Your piece closes the underside of a hand-launched flying toy and keeps fingers off its propeller, while letting the downwash out.

Heights are from the toy's base. The upper shell meets you at 14.5 mm, with an outer radius of 39.85. It offers four screw holes at radius 38.7, at 20° and every quarter turn; its 1.2 mm tapping screws reach down to 10.5. Midway between them hang four snap lugs, about 3.1 mm wide, ending at 9.2. Their barbs face outward, with the upper face at 10.5 and the tip at radius 39.57.

The 69 mm propeller's blades come down to 9.4 mm near the hub and 11.2 at the tips. A still finger cap, 28 mm across, fills the centre up to 4 mm.

An 8.6 mm finger probe must not pass, and a fingertip at 10 N must not touch a blade. The toy falls from 1.4 m. Tools should stay simple, and weight low. 500,000 a year.

Openings have to stay below 8.6 mm without choking the air. Two rings, at radii 21.7 and 30.3 mm, leave 7.7 mm at the widest place and 7.25 mm round the finger cap. Eight spokes carry them, only 0.9 mm wide but 1.8 mm deep at the inner ring and 2.8 mm at the root, where the bending is greatest. Their roots run up the wall. I expect a fingertip to reach the blades at about 13 N; this needs a test.

Polypropylene takes the falls and is light. The mould opens straight, with no slides. The wall is 0.75 mm and curls in at the bottom.

Four 3.1 mm posts have 0.95 mm pilot holes, which the screws enter by 4 mm. Each lug snaps under a bar whose underside is at 10.75 mm. The window below it forms the undercut in the mould and lets a small blade free the lug.

CAD program (build123d, mm):

```python
"""Lower shell."""

import math
from build123d import *

draft = 1
lean = math.tan(math.radians(draft))
lead_in = 0.3
ledge_z = 17.1
crest_out_r = 38.65
rim_r, rim_in_r = 39.85, 39.1
seam_z = 14.5
apron_r, apron_z = 39.6, 10.7  # where the lower shell starts to curl in
sole_r, sole_z, sole_t = 36.4, 7.4, 0.75
rim_a = 20  # first screw boss
rim_slots, rim_slot_span, rim_slot_z = 8, 28.5, 12.9
rim_screws, rim_screw_r = 4, 38.7
rim_post_d = 3.1
rim_pilot_z = 9.6
latch_a = rim_a + 45
latch_w = 3.6
catch_top_z = 13.1
catch_z = 10.75  # the wall is open under each catch bar
catch_in_r, latch_back_r = 39.1, 37.7
spokes, spoke_a, spoke_w = 8, 25, 0.9
spoke_depths = (1.8, 2.6, 2.8)  # at the inner ring, the middle ring and the root
spoke_root_z, spoke_root_w = 13.6, 0.78  # top of the root, which tapers for draft
low_ring_r, low_ring_z, low_ring_h = 30.3, 5.0, 1.2
eye_r, eye_z, eye_h = 21.7, 2.8, 2.1
pilot_d = 0.95


def polar(r, a):
    return r * math.cos(math.radians(a)), r * math.sin(math.radians(a))


def outline(points, plane=Plane.XZ):
    """A sketch through corners; a third number rounds that corner."""
    clockwise = sum(a[0] * b[1] - a[1] * b[0] for a, b in zip(points, [*points[1:], points[0]])) < 0
    with BuildSketch(plane) as sketch:
        with BuildLine():
            Polyline(*[p[:2] for p in (points[::-1] if clockwise else points)], close=True)
        make_face()
        for x, y, radius in (p for p in points if len(p) == 3):
            fillet(sketch.vertices().sort_by_distance((x, y, 0))[0], radius)
    return sketch.sketch


def across(a, r):
    """The plane square to a radius at an angle: x runs anticlockwise, y up, z outward."""
    return Plane((*polar(r, a), 0), x_dir=(*polar(1, a + 90), 0), z_dir=(*polar(1, a), 0))


def turned(points):
    """A solid turned about z from its half section."""
    with BuildPart() as solid:
        revolve(outline(points), Axis.Z)
    return solid.part


def pin(d, z0, z1, mouth=0.0, taper=0.0):
    """A round plug from z0, where it has a lead-in of mouth, to z1."""
    way, r = math.copysign(1, z1 - z0), d / 2
    start = [(r + mouth, z0), (r, z0 + way * mouth)] if mouth else [(r, z0)]
    return turned([(0, z0), *start, (r - taper * abs(z1 - z0), z1), (0, z1)])


def notch(a, width, z0, z1, r0, r1):
    """A block across a wall at an angle, which widens from z0 toward z1."""
    open_w = width / 2 + 2 * lean * abs(z1 - z0)
    with BuildPart() as block:
        extrude(outline([(-width / 2, z0), (width / 2, z0), (open_w, z1), (-open_w, z1)], across(a, r0)), r1 - r0)
    return block.part


def latch_undercut():
    """The window under a catch bar of the lower shell, through which a small blade frees the lug."""
    return notch(0, latch_w, catch_z, sole_z - 1, latch_back_r, rim_r + 1)


def latch_window():
    """The room for a snap lug in the lower shell: above the catch bar, behind it and under it."""
    with BuildPart() as room:
        add(latch_undercut())
        add(notch(0, latch_w, catch_top_z, seam_z + 1, latch_back_r, rim_r + 1))
        extrude(outline([(latch_back_r, catch_z), (catch_in_r, catch_z), (catch_in_r, catch_top_z - 0.6), (catch_in_r + lead_in, catch_top_z), (latch_back_r, catch_top_z)]), latch_w / 2, both=True)
    return room.part


curl = 2.6
sole_top_z = sole_z + sole_t
with BuildPart() as shell:
    revolve(outline([(sole_r, sole_z), (apron_r - 0.3, sole_z, curl), (apron_r, apron_z), (rim_r - 0.05, apron_z), (rim_r, seam_z), (rim_in_r, seam_z), (rim_in_r - 0.15, apron_z), (rim_in_r - 0.45, sole_top_z, curl - sole_t), (sole_r, sole_top_z)]), Axis.Z)
    for r, z, h in ((low_ring_r, low_ring_z, low_ring_h), (eye_r, eye_z, eye_h)):
        revolve(outline([(r - spoke_w / 2, z, 0.2), (r + spoke_w / 2, z, 0.2), (r + spoke_w / 2, z + h), (r - spoke_w / 2, z + h)]), Axis.Z)
    with BuildPart(mode=Mode.PRIVATE) as spoke:
        path = ((eye_r, eye_z + 0.15), (low_ring_r, low_ring_z - 0.2), (sole_r + 0.3, sole_z + 0.1))
        with BuildSketch(Plane.XZ):
            with BuildLine():
                keel = ThreePointArc(*path)
                back = ThreePointArc(*[(r, z + h) for (r, z), h in zip(path, spoke_depths)])
                Line(keel @ 0, back @ 0)
                # The root runs on over the curl and up the wall
                Polyline(keel @ 1, (rim_in_r - 1.2, sole_z + 0.8), (rim_in_r - 0.4, sole_z + 1.7), (rim_in_r + 0.05, apron_z + 0.5), (rim_in_r + 0.05, spoke_root_z), back @ 1)
            make_face()
        extrude(amount=spoke_w / 2, both=True)
        flank = [(spoke_w / 2, 0), (spoke_w / 2, sole_z), (spoke_root_w / 2, spoke_root_z)]
        extrude(outline([*flank, *[(-half, z) for half, z in flank[::-1]]], Plane.YZ), rim_r, dir=(1, 0, 0), mode=Mode.INTERSECT)
    with PolarLocations(0, spokes, spoke_a):
        add(spoke.part)
    # Screw posts stand on the curl and bulge through the wall above it
    with BuildPart(mode=Mode.PRIVATE) as post:
        with Locations((rim_screw_r, 0)):
            add(pin(rim_post_d, seam_z, sole_z + 0.3, taper=-lean))
        add(turned([(sole_r, sole_z + 0.4), (apron_r - 0.7, sole_z + 0.4, curl - 0.4), (apron_r - 0.35, apron_z), (rim_r + 1, apron_z), (rim_r + 1, seam_z), (sole_r, seam_z)]), mode=Mode.INTERSECT)
    with PolarLocations(0, rim_screws, rim_a):
        add(post.part)
    with PolarLocations(rim_screw_r, rim_screws, rim_a):
        add(pin(pilot_d, seam_z, rim_pilot_z, 0.15, lean), mode=Mode.SUBTRACT)
    with BuildPart(mode=Mode.PRIVATE) as slot:
        revolve(outline([(crest_out_r, rim_slot_z), (rim_r + 1, rim_slot_z), (rim_r + 1, ledge_z), (crest_out_r, ledge_z)]), Axis.Z, rim_slot_span)
    with PolarLocations(0, rim_slots, rim_a + 180 / rim_slots - rim_slot_span / 2):
        add(slot.part, mode=Mode.SUBTRACT)
    with PolarLocations(0, rim_screws, latch_a):
        add(latch_window(), mode=Mode.SUBTRACT)

result = shell.part
```
